We need the inner end of a drone's folding arm, 18,000 a year. Zero is the hinge pin's axis; X points outward, Z up, arm raised.

The 3 mm pin crosses a fork with cheeks 17.4 apart. Two stop blocks, 5 to 8.7 either side of the middle, have upright faces at X -4 from Z -1.5 to 15.5. A bridge spans the fork, its underside at Z 22.5 and its inner face at X 0.2. The hull's opening is 17.8 wide.

A 12 x 10 carbon tube climbs outward at 17°; its axis passes Z 4.3 above the pin, and it ends at X 13.3. A 2 mm hole in its underside, 15 from that end, sets its twist. Wires 9 mm wide in all run from the hull into the tube.

The arm folds 85° down, clicks in when raised, and is freed with one thumb. The rotor lifts 8.1 N at X 174; the arm weighs 105 g. Outdoors, -10 to 50 °C.

Lift turns the arm upward, so I let the root's inner face press on the stop blocks: 8.1 × 174 / 15.5 = 91 N at least. The latch then holds only the arm's weight and can be part of the moulding.

A slit under the top face frees a tongue about 33 mm long and 2.2 mm thick. Its hook overlaps the bridge by 0.95 mm. Clicking in bends it at the hook and strains the tongue 1.5 × 2.2 × 0.95 / 33² = 0.3%. The thumb presses halfway along, so freeing it strains the tongue 2.4 × 2.2 × 0.95 / 33² = 0.46%. Glass-filled nylon takes both repeatedly. A ramp clicks it in, and three ridges mark the thumb's place. A heel below the pin meets the blocks' undersides at 85°.

The mould parts up the middle. One slide forms the tube's socket, another the wires' trough over the pin. Four lands, 12.1 mm across, keep the tube straight while its adhesive sets. The pin's hole is reamed to 3.03 mm and the dowel's hole drilled, since both set the rotor's position.

CAD program (CadQuery, mm):

```python
"""Arm root, drawn at its place in the aircraft: the hinge pin's axis is at X 86, Z 212.5."""

import math
import cadquery as cq

DRAFT = 1
PIN_BORE = 3.03
DOWEL = 2
GLUE = 0.1  # on diameter
SEAM = 222
STOP_FACE = 82
STOP_UNDER = 211
BRIDGE_FROM = 86.2
MOTOR_CIRCLE = 520
POD_Z = 270
RISE = 17
TUBE_D = 12
TUBE_LENGTH = 148
TUBE_END = -20
ROOT_MOUTH = -140
ROOT_DOWEL = -153
FOLD_X, FOLD_Z, FOLD = 86, 212.5, 85
ROOT_HALF, ROOT_TOP, KNUCKLE = 8.5, 234.6, 3.7
SLIT_END, SLIT_UNDER, SLIT_OVER = (119, 233.2), 230.2, 232.4
HOOK_H = 1.35
HOOK_GAP = 0.06
SIDE, ACROSS = "XZ", "YZ"


def tan(degrees):
    return math.tan(math.radians(degrees))


def polar(r, degrees):
    return r * math.cos(math.radians(degrees)), r * math.sin(math.radians(degrees))


def sketch(points, z, at):
    """A polygon at height z over a plane. A third number rounds that corner, but not the first one."""
    outline = cq.Workplane(at).workplane(offset=z).moveTo(*points[0][:2])
    for before, here, after in zip(points, points[1:], [*points[2:], points[0]]):
        if len(here) < 3:
            outline = outline.lineTo(*here)
            continue
        corner = cq.Vector(*here[:2])
        a, b = ((cq.Vector(*p[:2]) - corner).normalized() for p in (before, after))
        half = math.acos(a.dot(b)) / 2
        run = here[2] / math.tan(half)
        start, end = corner + a * run, corner + b * run
        middle = corner + (a + b).normalized() * (here[2] / math.sin(half) - here[2])
        outline = outline.lineTo(start.x, start.y).threePointArc(middle, end)
    return outline.close().val()


def inset(points, distance):
    """The same polygon, drawn in all round."""
    turn = math.copysign(1, sum(a[0] * b[1] - a[1] * b[0] for a, b in zip(points, [*points[1:], points[0]])))
    result = []
    for before, here, after in zip([points[-1], *points], points, [*points[1:], points[0]]):
        corner = cq.Vector(*here[:2])
        a, b = (corner - cq.Vector(*before[:2])).normalized(), (cq.Vector(*after[:2]) - corner).normalized()
        shift = cq.Vector(-a.y - b.y, a.x + b.x) * (turn * distance / (1 + a.dot(b)))
        convex = math.copysign(1, a.cross(b).z * turn)
        result.append((here[0] + shift.x, here[1] + shift.y, *(max(r - convex * distance, 0.2) for r in here[2:])))
    return result


def both(half):
    """A polygon that is symmetric in x, from its right half."""
    return [*half, *((-p[0], *p[1:]) for p in half[::-1] if p[0])]


def loft(sections):
    return cq.Workplane(obj=cq.Solid.makeLoft(sections, True))


def parted(points, half, draft=DRAFT):
    """Three sections for a ruled loft that narrows both ways from the parting."""
    end = inset(points, half * tan(draft))
    return [sketch(end, -half, SIDE), sketch(points, 0, SIDE), sketch(end, half, SIDE)]


def crowned(x, half, under, top, lower, upper):
    """A section across an arm with round corners. It parts up the middle."""
    crown = half * tan(1.5)
    return sketch(both([(0, under), (half, under + crown, lower), (half, top - crown, upper), (0, top)]), x, ACROSS)


def along_tube(x):
    """The plane square to an arm's tube, at x from the aircraft's centre, with z outward."""
    return cq.Plane((x, 0, POD_Z - (MOTOR_CIRCLE / 2 - x) * tan(RISE)), (0, 1, 0), (1, 0, tan(RISE)))


ROOT_TUBE = along_tube(MOTOR_CIRCLE / 2)


def heel(x, z):
    """Where a point of the folded root lies when the arm is raised."""
    r, angle = math.hypot(x - FOLD_X, z - FOLD_Z), math.degrees(math.atan2(z - FOLD_Z, x - FOLD_X))
    dx, dz = polar(r, angle + FOLD)
    return FOLD_X + dx, FOLD_Z + dz


def root_trough():
    """The way for the wires through the root, over the pin and under the latch. It draws along the tube, like the socket."""
    def floor(x, below):
        return x, along_tube(x).origin.z - below + (x - FOLD_X) * tan(0.6)

    side = [floor(76, 8.2), floor(98.6, 8.2), floor(97.6, 4.2), floor(101.5, 4.2), (101.5, 225),
            (SLIT_END[0], 230), SLIT_END, (94, SLIT_OVER - 1), (76, SLIT_OVER - 1)]
    plan = [(75, -4.9), (120, -4.4), (120, 4.4), (75, 4.9)]
    return (
        cq.Workplane(SIDE).polyline(side).close().extrude(6, both=True)
        .intersect(cq.Workplane("XY", origin=(0, 0, 200)).polyline(plan).close().extrude(35))
    )


def tube_socket(end, mouth, at):
    """Drafted, with four parallel lands that keep the tube in line while its glue sets."""
    r, length = (TUBE_D + 1.5 * GLUE) / 2, mouth - end
    cone = cq.Solid.makeCone(r, r + length * tan(0.5), length, at.toWorldCoords((0, 0, end)), at.zDir)
    lands = cq.Workplane(at).workplane(offset=end).polygon(4, (TUBE_D + GLUE) * math.sqrt(2)).extrude(length)
    return cq.Workplane(obj=cone).intersect(lands)


def under_tube(along, at):
    """The plane at a dowel's place on the tube's axis, with z along the dowel, downward."""
    return cq.Plane(at.toWorldCoords((0, 0, along)), at.xDir, at.yDir * -1)


def root_bore():
    return tube_socket(TUBE_END - TUBE_LENGTH, ROOT_MOUTH + 4, ROOT_TUBE)


x, z = SLIT_END
part = loft([crowned(80, ROOT_HALF, 202.6, ROOT_TOP, 1.5, 5), crowned(94, ROOT_HALF, 208.8, ROOT_TOP, 2, 5),
             crowned(130, 7.6, 222.1, 237.6, 7.3, 7.3)])
part = part.cut(cq.Workplane(ROOT_TUBE).workplane(offset=ROOT_MOUTH).rect(60, 60).extrude(60))

inner_end = [(76, 198), heel(FOLD_X - 12, STOP_UNDER), heel(FOLD_X - KNUCKLE, STOP_UNDER),
             (FOLD_X - KNUCKLE, FOLD_Z - KNUCKLE, KNUCKLE - 0.3), (STOP_FACE + 0.08, SEAM),
             (STOP_FACE + 0.04, SLIT_UNDER + 0.5), (STOP_FACE + 1, SLIT_UNDER + 1), (STOP_FACE + 1, 240), (76, 240)]
part = part.cut(loft(parted(inner_end, 10, -0.6)))

slit = [(78, SLIT_UNDER), (94, SLIT_UNDER), (x + 0.5, z - 1.1, 0.9), (x + 0.5, z + 1.1, 0.9), (94, SLIT_OVER), (78, SLIT_OVER)]
part = part.cut(loft(parted(slit, 10, -0.6)))

# the hook follows the latch's crown, and so does its ramp
hook = loft([crowned(along, ROOT_HALF - 0.3, SEAM, ROOT_TOP + rise, 1, 5)
             for along, rise in ((STOP_FACE + 1.2, -0.1), (BRIDGE_FROM - 0.6, HOOK_H), (BRIDGE_FROM, HOOK_H))])
hook_side = [(STOP_FACE, SLIT_OVER + 0.3), (BRIDGE_FROM - HOOK_GAP, SLIT_OVER + 0.3), (BRIDGE_FROM - HOOK_GAP, 240), (STOP_FACE, 240)]
part = part.union(hook.intersect(loft(parted(hook_side, 9, 0.6))))

for k in range(3):  # thumb pad
    part = part.union(loft(parted([(97 + 4 * k, ROOT_TOP - 1), (100 + 4 * k, ROOT_TOP - 1), (100 + 4 * k, ROOT_TOP + 0.9 + 0.3 * k, 0.6),
                                   (97 + 4 * k, ROOT_TOP + 1.2 + 0.3 * k, 0.6)], 3.6)))

part = part.cut(root_bore()).cut(root_trough())
part = part.cut(cq.Workplane(SIDE, origin=(FOLD_X, 0, FOLD_Z)).circle(PIN_BORE / 2).extrude(10, both=True))
part = part.cut(cq.Workplane(under_tube(ROOT_DOWEL, ROOT_TUBE)).circle(DOWEL / 2).extrude(TUBE_D))

result = part
```
